A robot's wheel arm swings on a pin that sticks out sideways from the welded steel frame. Design the piece that holds the pin's root.

Take the side plate's outer face as zero, on the pin's axis. The plate is 3 mm thick. Directly behind it lies a box section 20 deep and 50 high with 2 mm walls, centred on the axis. The pin's root is ground to 20.04 mm for a press fit, and its head bears on the inner end of your piece. Under the head the root has a groove 2 mm wide, where the grinding wheel runs out. Outside, the face of the arm's bush flange runs 0.5 mm from the plate and must not be touched.

Over bumps the wheels load the pin with 2.18 kN, 56 mm outside the plate. The pin must stand square to the plate after all welding is done. 100 a year.

A pin loaded far outside its seat tries to lever itself out, so length matters most. The socket is 26 mm long: it passes through plate and box section, stands 0.4 mm proud outside and so leaves 0.1 mm to the bush flange.

Between the pin's groove and the outer chamfer 23.5 mm bear. The load acts 67.9 mm from their middle, so the peak pressure on the bore is 6 x 2180 x 67.9 / (20 x 23.5²) + 5 = 85 MPa, easy for S235. At 12 mm long it would be about 450 MPa, above yield.

It is a plain ring turned from bar, 32 mm outside, which leaves 6 mm of wall round the pin. Inside, it stands 2.6 mm out of the box, enough for a small fillet weld. Outside, it stands out too little for a fillet, so the edge of the plate's hole is first bevelled by 2 mm. The weld fills the bevel and is ground flush with the ring's end, so that it clears the bush flange. S235 welds to both. Welding would pull a finished bore out of square, so the bore is only drilled to 19 mm on the lathe. In the finished frame it is bored out square to the plate and then reamed to 20 mm; a reamer alone would follow the leaning hole. The drilled bore's chamfers are turned 1 mm deep, so that 0.5 mm of them is left after reaming to lead the pin in.

The part in CadQuery (millimetres):

```python
"""Arm socket. z runs outward from its inner end, which lies 25.6 mm behind the plate's outer face."""

import cadquery as cq

LEAD_IN = 0.5
PIVOT_D = 20
BOSS_D = 32
ARM_SOCKET_L = 26

hole = PIVOT_D
length = ARM_SOCKET_L

result = (
    cq.Workplane("XY")
    .circle(BOSS_D / 2)
    .circle(hole / 2)
    .extrude(length)
    .edges("%CIRCLE")
    .chamfer(LEAD_IN)
)
```
